- Job: one of three upward water jets that draw leaves up a pool cleaner's 57 mm suction throat. It stands at the front edge.
- Datum: the throat's axis at floor level, y rearward.
- It enters through a slot in the throat's wall, 24.4 mm wide at its floor, 30 mm up. Nothing may come nearer the axis than 17 mm.
- The jet rises at y -22.5. A retaining clip lies on the part at 46 mm up, with an oblong hole 9.1 mm wide round the jet.
- Water comes from the right by a soft tube, 7.9 mm bore and 12.7 mm outside, at y -40 and 39 mm up.
- A flat lid closes it from below at 32 mm.
- Pressure up to 1.3 bar. The other two jets have 4.2 mm bores and are fed directly. This one should match their flow in spite of its tube's loss.
- 30,000 a year, in chlorinated water out of the sun.

A tube from the side has to become a jet pointing up, in a slot 24.4 mm wide. I make a flat chamber 24 mm wide, 31 mm long and 14 mm high, open below for its lid. It is ABS, which moulds well and welds to a lid of the same material.

The walls are 2 mm. At 1.3 bar the water pushes on the lid with about 20 × 27 × 0.13 = 70 N, which the weld round the rim carries.

The mould parts at the height of the tube's barb, 39 mm, and the outside is drafted both ways from there. Only the barb's bore needs a slide. The barb is 17 mm long and 9.1 mm across its edge, so it stretches the 7.9 mm tube.

The nozzle tapers to a 5 mm bore at 66 mm height. Its area is 1.42 times that of a 4.2 mm jet, so it gives equal flow even at half the pressure.

The part in CadQuery (millimetres):

```python
"""Front jet. The origin lies at floor level, 23 mm behind the throat's axis; y runs rearward."""

import math
import cadquery as cq

DRAFT = 0.6
TUBE_BORE = 7.9
BARB_L = 17
BARB_BORE = 6
THROAT_Y = -23
DUCT_Z0 = 32
DUCT_Z = 39
DUCT_Z1 = 46
DUCT_WALL = 2
TONGUE_HALF = 12
VENTURI_R, VENTURI_TOP, TONGUE_R = 22.5, 66, 17  # the jets leave 34 mm of the throat clear
FRONT_NOZZLE_D = 5
FRONT_JET_Y0, FRONT_JET_Y1 = -71, THROAT_Y - TONGUE_R
FRONT_JET_MID = (FRONT_JET_Y0 + FRONT_JET_Y1) / 2
FRONT_PORT_Y = -63


def lean(height, angle=DRAFT):
    return height * math.tan(math.radians(angle))


def turned(plane, *profile):
    """Revolves a profile of (radius, height) about the y axis of a plane."""
    return cq.Workplane(plane).polyline(profile).close().revolve(360, (0, 0), (0, 1))


def duct_plan(inset, radius):
    width = 2 * (TONGUE_HALF - inset)
    length = FRONT_JET_Y1 - FRONT_JET_Y0 - 2 * inset
    return cq.Sketch().rect(width, length).vertices().fillet(radius)


# A flat chamber that is open below, drafted both ways from the height of its barbs
duct = (
    cq.Workplane("XY", origin=(0, FRONT_JET_MID, DUCT_Z))
    .placeSketch(duct_plan(0, 4))
    .extrude(DUCT_Z1 - DUCT_Z, both=True, taper=1)
)

# The pocket narrows toward its floor, and the floor's edge is rounded
depth = DUCT_Z1 - DUCT_WALL - DUCT_Z0 + 1
draft = lean(depth, 1)
mouth_radius = 4 - (DUCT_WALL + draft) * 0.7 + draft
room = (
    cq.Workplane("XY", origin=(0, FRONT_JET_MID, DUCT_Z0 - 1))
    .placeSketch(duct_plan(DUCT_WALL, mouth_radius))
    .extrude(depth, taper=1)
    .faces(">Z")
    .edges()
    .fillet(DUCT_WALL / 2)
)

# A barb for a soft tube
FRONT_JET_PORT = cq.Plane(
    origin=(-TONGUE_HALF, FRONT_PORT_Y, DUCT_Z), xDir=(0, 1, 0), normal=(0, 0, 1)
)
r = TUBE_BORE / 2 + 0.2
barb = turned(
    FRONT_JET_PORT,
    (0, -1), (r, -1), (r, BARB_L - 6.2), (r + 0.4, BARB_L - 6), (r - 0.3, BARB_L), (0, BARB_L),
)

# The passage of the barb, down to a depth behind its foot
r = BARB_BORE / 2
barb_bore = turned(
    FRONT_JET_PORT,
    (0, -3), (r - lean(BARB_L + 3), -3), (r, BARB_L), (r, BARB_L + 1), (0, BARB_L + 1),
)

NOZZLE = cq.Plane(origin=(0, THROAT_Y - VENTURI_R, 0), xDir=(1, 0, 0), normal=(0, -1, 0))
nozzle = turned(
    NOZZLE,
    (0, DUCT_Z1 - 1), (4.5, DUCT_Z1 - 1), (4.3, DUCT_Z1 + 4), (3.4, VENTURI_TOP), (0, VENTURI_TOP),
)
nozzle_bore = turned(
    NOZZLE,
    (0, DUCT_Z1 - 3), (3, DUCT_Z1 - 3), (FRONT_NOZZLE_D / 2, VENTURI_TOP),
    (FRONT_NOZZLE_D / 2, VENTURI_TOP + 1), (0, VENTURI_TOP + 1),
)

result = duct.union(barb).cut(room).union(nozzle).cut(nozzle_bore).cut(barb_bore)
```
